In the fast stage of a servo gearbox, three planets run between a sun of 24 teeth and a ring of 96, module 0.5 with a 20° pressure angle, their centres 15 mm from the axis. Each gear carries a drawn-cup needle bearing 6 x 10 x 8 mm, which takes its roundness from its seat, and turns at about 1,550 rpm on a 6 mm pin between plates 9.2 mm apart, with a washer 6 x 12 x 0.5 mm on each side. With 1,200 to make a year, the gears must bear 111 N at each mesh at peak, reversing, in oil, and may leave 0.015 to 0.025 mm of play between flanks.

The tooth count follows from the neighbours: (96 − 24)/2 = 36, for a pitch circle of 18 mm. The load is light: 111/(8 × 0.5 × 0.38) = 73 MPa at the root. Hardening is there for wear at this speed, so the gear is hobbed from 16MnCr5 and case-hardened.

A width of 8 mm matches the needle cup and leaves 0.1 mm of end play beside each washer: (9.2 − 8)/2 − 0.5. The faces are plain.

The bore is ground after hardening to 9.985 mm, which grips the 10 mm cup by 0.015 mm and makes it round. A wall of 3.4 mm remains between bore and tooth roots, so the press hardly moves the teeth.

They are thinned by 0.020 mm. Flanks stay as hardened, and the gears are sorted by tooth thickness and bore into sets of three. Each set is matched to its sun, ring and pins, since the play depends on them too.

CAD program (build123d, mm):

```python
"""Input planet."""

import math
from collections import namedtuple
from build123d import *

class Round(float):
    """A corner's radius in a section, where a plain number is a chamfer."""


Needles = namedtuple("Needles", "bore od width needles")
Stage = namedtuple("Stage", "module sun planet ring width backlash pin pin_l needles bore washer recess")
CUP_PRESS = 0.015  # off a needle cup's seat: N6, since the cup takes its size from the seat
INPUT = Stage(0.5, 24, 36, 96, 8, 0.02, 6, 16, Needles(6, 10, 8, 12), 10 - CUP_PRESS, 12, 0)
RECESS_PLAY = 0.3
PRESSURE_ANGLE = 20


def tip_d(stage, teeth):
    return stage.module * (teeth + 2)


def planet_blank(stage):
    tip, half, bore = tip_d(stage, stage.planet), stage.width / 2, stage.bore
    floor, room = half - stage.recess, stage.washer + RECESS_PLAY
    side = [(tip, half, 0.3), *([(room, half), (room, floor)] if stage.recess else []), (bore, floor, 0.3)]
    return [(d, -z, *broken) for d, z, *broken in side[::-1]] + side


def polar(radius, angle):
    return radius * math.cos(math.radians(angle)), radius * math.sin(math.radians(angle))


def traced(corners):
    """A closed section of (diameter, z[, chamfer or Round]) as points (radius, z, signed radius of the arc that ends there)."""
    points = []
    for before, (d, z, *broken), after in zip(corners[-1:] + corners[:-1], corners, corners[1:] + corners[:1]):
        if not broken:
            points.append((d / 2, z, 0))
            continue
        here, size = Vector(d / 2, z), broken[0]
        back, on = ((Vector(p[0] / 2, p[1]) - here).normalized() for p in (before, after))
        rounded = isinstance(size, Round)
        leg = size / math.tan(math.radians(back.get_angle(on)) / 2) if rounded else size
        start, end = here + back * leg, here + on * leg
        points += [(start.X, start.Y, 0), (end.X, end.Y, math.copysign(size, back.cross(on).Z) if rounded else 0)]
    return points


def section(corners):
    """The half section of a turned piece, on the XZ plane."""
    points = traced(corners)
    with BuildSketch(Plane.XZ) as half:
        with BuildLine():
            for start, end in zip(points[-1:] + points[:-1], points):
                if end[2]:
                    RadiusArc(start[:2], end[:2], end[2])
                else:
                    Line(start[:2], end[:2])
        make_face()
    return half.sketch


def flank(module, teeth, inner, outer, thinned, steps=4):
    """Points (radius, angle from the tooth's middle) of an involute, in so many steps from the base circle or inner to outer."""
    pitch, alpha = module * teeth / 2, math.radians(PRESSURE_ANGLE)
    base, half = pitch * math.cos(alpha), (math.pi * module / 2 - thinned) / (2 * pitch) + math.tan(alpha) - alpha
    first, last = (math.sqrt(max(r / base, 1) ** 2 - 1) for r in (inner, outer))
    rolls = [first + (last - first) * k / steps for k in range(steps + 1)]
    return [(base * math.hypot(1, t), math.degrees(half - t + math.atan(t))) for t in rolls]


def toothed(module, teeth, inner, outer, thinned=0):
    """A spur gear's outline between two radii, with a tooth on +x."""
    side, step = flank(module, teeth, inner, outer, thinned), 360 / teeth
    foot, tip, edges = side[0], side[-1], []
    for middle in (k * step for k in range(teeth)):
        for hand in (-1, 1):
            edges.append(Edge.make_three_point_arc(*(polar(r, middle + hand * a) for r, a in side[::2])))
            if foot[0] > inner + 0.01:
                edges.append(Edge.make_line(polar(inner, middle + hand * foot[1]), polar(foot[0], middle + hand * foot[1])))
        edges.append(Edge.make_line(polar(outer, middle - tip[1]), polar(outer, middle + tip[1])))
        edges.append(Edge.make_line(polar(inner, middle + foot[1]), polar(inner, middle + step - foot[1])))
    return Face(Wire(edges))


def spur(stage, teeth, thinned=0):
    pitch = stage.module * teeth / 2
    return toothed(stage.module, teeth, pitch - 1.25 * stage.module, pitch + 1.1 * stage.module, thinned)


blank = planet_blank(INPUT)
stage = INPUT
teeth = INPUT.planet
thinned = INPUT.backlash

with BuildPart() as wheel:
    revolve(section(blank), Axis.Z)
    extrude(spur(stage, teeth, thinned), amount=20, both=True, mode=Mode.INTERSECT)

result = wheel.part
```
